- This ring screws a solvent bottle cap down. It turns round a PTFE core that holds the tubes still.
- Datum: the ring's lower edge, heights upward.
- Bottle: GL45, cap thread 45.3 x 4, neck 44.7 over the thread, rim at 17.9.
- Core: flange Ø42.4 with its top face at 23.2; waist Ø39.8 from there to 25.9; then a Ø41 bead with a ramp on its upper side. The ring goes on over the bead from above, must not come off again, and must spin freely.
- Leave the core's top, from 27 to 31, free for the other hand.
- Closed by a gloved hand with up to 2 N·m, which gives about 280 N of thrust on the flange.
- Neighbouring caps limit the diameter to 70 mm.
- 5 to 40 °C, occasional solvent drips. 20,000 a year.

PP stands the drips, and stretches enough to pass the bead. At this volume it is injection moulded, on a core that unscrews from the thread.

The shoulder is 1.8 thick with a Ø40.2 opening: 0.2 mm play a side on the waist, and 0.4 mm a side caught under the bead. Passing the bead takes 0.8 / 40.2 = 2% stretch cold, and about half that when the collar is warmed to 80 °C.

The thread runs from 7 to 20, above a plain Ø45.7 mouth that guides the neck in and leaves about two turns to screw.

Gloved hands need diameter. At 2 N·m a Ø59.9 grip needs 67 N at the edge, against about 80 N on the Ø50 skirt. So a ribbed band 6.5 high stands out from the skirt. It is cored from below to a 1.6 wall, which avoids a thick section that would sink. Eight fins, 1.7 thick, tie it to the skirt. The skirt is ribbed too.

CAD program (FreeCAD, mm):

```python
"""Collar."""

import FreeCAD as App
import Part
from FreeCAD import Vector
import math

DRAFT = math.tan(math.radians(0.6))
GL45_D = 45.3
COLLAR_H, SKIRT_D, CROWN_D, CROWN_Z = 25, 49.8, 47.6, 21.8
BAND_D, BAND_Z, BAND_TOP = 59.2, 12.8, 19.3
BAND_WALL, ROOF_Z = 1.6, 18.6  # the band is cored from below
RIBS, RIB_R, RIB_END, RIB_Z = 64, 1, 0.6, 3.4
SKIRT_RIB_H, BAND_RIB_H = 0.6, 0.35
FINS = 8
FIN_D = 56.6
FIN_T = 1.7
THREAD_Z = 7  # the mouth is plain up to here, which leaves two turns on the neck
OPENING_D, CEILING_Z, THREAD_H, RECESS_D, MOUTH_D = 40.2, 23.2, 20, 43.8, 45.7


def turned(*corners):
    """Revolves an outline of (diameter, z) or (diameter, z, corner radius) about Z."""
    points = [Vector(c[0] / 2, 0, c[1]) for c in corners]
    edges = []
    start = points[0]
    for i in range(1, len(points)):
        corner = points[i]
        if len(corners[i]) == 3:
            radius = corners[i][2]
            back = (points[i - 1] - corner).normalize()
            ahead = (points[i + 1] - corner).normalize()
            half = back.getAngle(ahead) / 2
            inward = (back + ahead).normalize()
            a = corner + back * (radius / math.tan(half))
            middle = corner + inward * (radius / math.sin(half) - radius)
            b = corner + ahead * (radius / math.tan(half))
            edges.append(Part.LineSegment(start, a).toShape())
            edges.append(Part.Arc(a, middle, b).toShape())
            start = b
        else:
            edges.append(Part.LineSegment(start, corner).toShape())
            start = corner
    edges.append(Part.LineSegment(start, points[0]).toShape())
    return Part.Face(Part.Wire(edges)).revolve(Vector(0, 0, 0), Vector(0, 0, 1), 360)


def rib(z0, z1, grow):
    """A round rib with eased ends, wider by grow at its top."""
    low, high = 2 * RIB_R, 2 * RIB_R + grow
    return turned((0, z0), (low / 3, z0), (low, z0 + RIB_END), (high, z1 - RIB_END), (high / 3, z1), (0, z1))


def polar(shape, count):
    """Copies of a shape, evenly spaced about Z."""
    return [shape.rotated(Vector(0, 0, 0), Vector(0, 0, 1), 360 * i / count) for i in range(count)]


def radius_arc(start, end, radius):
    """An arc in the XZ plane that bulges to the left of the way from start to end."""
    chord = end - start
    sagitta = radius - math.sqrt(radius ** 2 - (chord.Length / 2) ** 2)
    left = Vector(-chord.z, 0, chord.x).normalize()
    return Part.Arc(start, (start + end) * 0.5 + left * sagitta, end).toShape()


lean = 2 * DRAFT * (BAND_TOP - BAND_Z)
skirt = lambda z: SKIRT_D + 2 * DRAFT * z
hollow = BAND_D - 2 * BAND_WALL

top = Vector(CROWN_D / 2 - 0.5, 0, COLLAR_H)
shoulder = Vector(FIN_D / 2, 0, BAND_TOP)
knee = Vector(FIN_D / 2 - 0.1, 0, BAND_Z - 0.5)
toe = Vector(SKIRT_D / 2, 0, RIB_Z)
heel = Vector(CROWN_D / 2 - 0.5, 0, RIB_Z)
crown = radius_arc(top, shoulder, 5.8)
edge = Part.LineSegment(shoulder, knee).toShape()
foot = radius_arc(knee, toe, 13)
profile = Part.Wire([crown, edge, foot,
                     Part.LineSegment(toe, heel).toShape(),
                     Part.LineSegment(heel, top).toShape()])
profile.translate(Vector(0, -FIN_T, 0))
fin = Part.Face(profile).extrude(Vector(0, 2 * FIN_T, 0))
side = [(FIN_T / 2 - DRAFT * abs(z - BAND_TOP), z) for z in (0, BAND_TOP, COLLAR_H)]
section = [Vector(0, y, z) for y, z in side] + [Vector(0, -y, z) for y, z in side[::-1]]
section = Part.Face(Part.makePolygon(section + section[:1]))
fin = fin.common(section.extrude(Vector(FIN_D, 0, 0)))

collar = turned((0, BAND_Z), (BAND_D, BAND_Z, 0.3), (BAND_D - lean, BAND_TOP), (FIN_D + 0.4, BAND_TOP),
                (CROWN_D + 0.4, CROWN_Z, 1.5), (CROWN_D, COLLAR_H, 0.4), (0, COLLAR_H))
# the ribs start from -X, which keeps their seams inside the collar
band_rib = rib(BAND_Z + 0.1, BAND_TOP - 0.1, -lean)
band_rib.translate(Vector(-(BAND_D / 2 + BAND_RIB_H - RIB_R), 0, 0))
collar = collar.multiFuse(polar(band_rib, RIBS))
collar = collar.cut(turned((0, BAND_Z), (hollow, BAND_Z), (hollow - lean, ROOF_Z - 0.7, 0.5),
                           (SKIRT_D, ROOF_Z + 0.6), (0, ROOF_Z + 0.6)))
collar = collar.fuse(turned((0, 0), (SKIRT_D, 0, 0.8), (skirt(BAND_TOP), BAND_TOP), (0, BAND_TOP)))
skirt_rib = rib(RIB_Z, BAND_TOP + 1, skirt(BAND_TOP) - skirt(RIB_Z))
skirt_rib.translate(Vector(-(skirt(RIB_Z) / 2 + SKIRT_RIB_H - RIB_R), 0, 0))
collar = collar.multiFuse(polar(skirt_rib, RIBS))
collar = collar.multiFuse(polar(fin, FINS))
collar = collar.cut(turned((0, 0), (MOUTH_D + 1.2, 0), (MOUTH_D, 0.6),
                           (MOUTH_D - 2 * DRAFT * THREAD_Z, THREAD_Z - 0.3),
                           (GL45_D, THREAD_Z), (GL45_D, THREAD_H), (RECESS_D + 0.1, THREAD_H + 1.5),
                           (RECESS_D, CEILING_Z, 0.5), (OPENING_D + 0.4, CEILING_Z),
                           (OPENING_D, CEILING_Z + 0.4), (OPENING_D, COLLAR_H), (0, COLLAR_H)))

result = collar.removeSplitter()
Part.show(result)
```
